Shaft of a drone's open outrunner motor, with the propeller straight on top. Heights are from the motor's mounting face.

- Two ball bearings of 5 mm bore, at 3 to 8 and 20 to 25 mm. The shaft must go in and out by hand, since pressing would dent the balls.
- Below the lower bearing, a washer and a soft ring preload the pair; an M3 screw draws them up.
- Rotor top: 6 mm bore, from 26 to 30 mm, fixed for good. Its serrated upper face drives the propeller.
- Propeller: 5 mm bore, 14.5 mm high, then a 1 mm washer and an M5 lock nut 6.2 mm high.
- 25 N of lift, 0.5 N m, 12,000 rpm.
- Open to dust and damp grass.
- 1,200 a year.

Each neighbour wants its own fit, so the shaft is a row of ground diameters on one axis. It is turned from 42CrMo4, hardened, ground and blackened.

- **Journal, 4.99 mm:** slides in both bearings, so the rotor comes off by hand. An M3 thread, 7 mm deep, in its foot takes the preload screw.
- **Collar, 6.2 mm:** rests on the upper bearing's inner ring only.
- **Flange, 9 × 0.7 mm:** sits under the rotor top. When the nut is tightened it pulls up against this flange, so rotor top and propeller are clamped together and the press fit isn't drawn out.
- **Seat, 6.03 mm:** pressed into the rotor top.
- **Propeller seat, 4.97 mm:** a push fit in the hub.
- **M5 thread, from 42 to 61 mm:** starts inside the hub, so the nut always clamps.

The serrated face carries the drive. If the shaft took all 0.5 N m, it would pass it on through the nut, and the thread's 4.02 mm core would see only 39 MPa.

The model, in build123d:

```python
"""Motor shaft."""

from build123d import *

UP = (Align.CENTER, Align.CENTER, Align.MIN)
LEAD_IN = 0.3
BEARING_BORE = 5
BEARING_W = 5
BEARING_Z = (3, 20)
BELL_FLOOR_Z = 26
SEAT_Z = 30
SHAFT_D, SHAFT_Z0, SHAFT_Z1, SHAFT_THREAD_Z, SHAFT_COLLAR_D, SHAFT_SEAT_D, SHAFT_TAPPED = 5, 1.4, 61, 42, 6.2, 6, 7
JOURNAL_D = BEARING_BORE - 0.01  # slides in the 685 bearings' bores: the bell goes on by hand, and the O-ring can preload the pair
PROP_SEAT_D = 4.97  # a push fit in the propeller's hub
FLANGE_D = 9
FLANGE_T = 0.7
PRESS = 0.03
CENTRE_HOLE_D = 2


def turned(profile):
    """A solid of revolution about z from (radius, z) points."""
    with BuildPart(mode=Mode.PRIVATE) as part:
        with BuildSketch(Plane.XZ):
            Polygon(*profile, align=None)
        revolve(axis=Axis.Z)
    return part.part


def shaft_profile():
    """From the threaded tip down: thread, seats for the propeller and the bell top, the flange that takes the nut's pull, collar, journal."""
    r, seat, collar, journal, under = SHAFT_D / 2, (SHAFT_SEAT_D + PRESS) / 2, SHAFT_COLLAR_D / 2, JOURNAL_D / 2, BEARING_Z[1] + BEARING_W
    return [(r - 0.5, SHAFT_Z1), (r, SHAFT_Z1 - 0.5), (r, SHAFT_THREAD_Z), (PROP_SEAT_D / 2, SHAFT_THREAD_Z - LEAD_IN), (PROP_SEAT_D / 2, SEAT_Z - 0.2),
            (seat - LEAD_IN, SEAT_Z - 0.2), (seat, SEAT_Z - 0.2 - LEAD_IN), (seat, BELL_FLOOR_Z), (FLANGE_D / 2, BELL_FLOOR_Z),
            (FLANGE_D / 2, BELL_FLOOR_Z - FLANGE_T), (collar, BELL_FLOOR_Z - FLANGE_T), (collar, under), (journal, under), (journal, SHAFT_Z0 + LEAD_IN), (journal - LEAD_IN, SHAFT_Z0)]


with BuildPart() as shaft:
    add(turned([(0, SHAFT_Z1 - 0.85 * CENTRE_HOLE_D), (CENTRE_HOLE_D / 2, SHAFT_Z1), *shaft_profile(), (0, SHAFT_Z0)]))
    with Locations((0, 0, SHAFT_Z0)):
        Cylinder(1.5, SHAFT_TAPPED, align=UP, mode=Mode.SUBTRACT)

result = shaft.part
```
